We need the visible front for the lower of two drawers inside a wardrobe. Heights are above the cabinet floor, widths from the drawer's middle.

The opening is 417.5 wide. The upper drawer's front begins at 326, and fingers can hook behind its lower edge too. Track ribs 6 high cross the floor ahead of the drawer, which has to pass over them. A sliding door runs only 9 in front of the face, so nothing can stick out to pull on.

Behind the front comes the drawer box, from 22 to 288. Four 4 mm screws come forward out of it at ±140, at heights 57 and 253, and should bite 20. A stuck drawer may get a 50 N tug. Boards reach us up to 200 wide; humidity is 45 to 70%. One per wardrobe, 100 a year.

With no room for a knob, the top edge has to be the handle. The front runs from 12 to 308 above the floor, so it clears the ribs by 6 and leaves an 18 mm gap below the upper front for fingers. Behind the top edge a cove 22 high leaves a lip 8 thick to pull on. It runs the whole width, so the router goes straight through, and a 6 mm radius softens its root. The lip's back top edge, which the fingers hook over, is rounded to 1.5, like the front one: left square, it would dig into them.

The lip bends across the grain. A 50 N tug at its tip, spread over 80 mm of fingers, gives 50 × 22 / (80 × 8² / 6) = 1.3 N/mm², which teak can take.

At 296 high it is glued up from two boards. It is 25 thick, so the 21 mm pilot holes stop 4 short of the face, and 415 wide, with 1.25 free at each side. The front is sawn, routed and oiled.

The part in CadQuery (millimetres):

```python
"""Lower drawer front: x from its middle, y from its face, z from its lower edge, which is 12 above the cabinet floor.

DECK, CAP_Z and DRAWER_Z are heights above the room's floor.
"""

import cadquery as cq

EASE = 1.5
SCREW_D = 4
BITE = 20  # how far the drawer box's screws go into the front
PILOT = {4: 2.8, 3.5: 2.5, 3: 2.1}
PLINTH_H = 95
FLOOR_T = 25
DECK = PLINTH_H + FLOOR_T
CAP_Z = 640
CAP_T = 18
COVE_R = 6
FINGER_GAP = 18
UPPER_H = 173
CAP_GAP = 3
FLOOR_GAP = 12
DRAWER_W = 415
FRONT_T, GRIP_LIP, GRIP_H = 25, 8, 22  # a finger cove lies behind both edges of the gap
BOX_Z = 10
BOX_DROP = 20
FRONT_SCREW_X = 140
FRONT_SCREW_IN = 35
DRAWER_Z = (DECK + FLOOR_GAP, CAP_Z - CAP_T - CAP_GAP - UPPER_H)
FRONT_H = (DRAWER_Z[1] - FINGER_GAP - DRAWER_Z[0], UPPER_H)
BOX_H = [height - BOX_Z - BOX_DROP for height in FRONT_H]
FRONT_SCREWS = [[(x, z) for x in (-FRONT_SCREW_X, FRONT_SCREW_X) for z in (FRONT_SCREW_IN, height - FRONT_SCREW_IN)] for height in BOX_H]

upper = False

height = FRONT_H[upper]  # the lower drawer's front, sides and ends are each glued up from two boards, and drawn as one
front = (
    cq.Workplane("XY")
    .box(DRAWER_W, FRONT_T, height, centered=(True, False, False))
    .edges("|X")
    .fillet(EASE)
)

grip = (
    cq.Workplane("YZ")
    .center(GRIP_LIP + FRONT_T, height)
    .rect(2 * FRONT_T, 2 * GRIP_H)
    .extrude(DRAWER_W, both=True)
    .edges("|X")
    .fillet(COVE_R)
)
front = front.cut(grip)
front = front.faces(">Z").edges(">Y").fillet(EASE)  # the lip's back top edge, which the fingers hook over

front = (
    front.copyWorkplane(cq.Workplane("XZ", origin=(0, FRONT_T, 0)))
    .pushPoints([(x, BOX_Z + z) for x, z in FRONT_SCREWS[upper]])
    .circle(PILOT[SCREW_D] / 2)
    .cutBlind(BITE + 1)
)

result = front
```
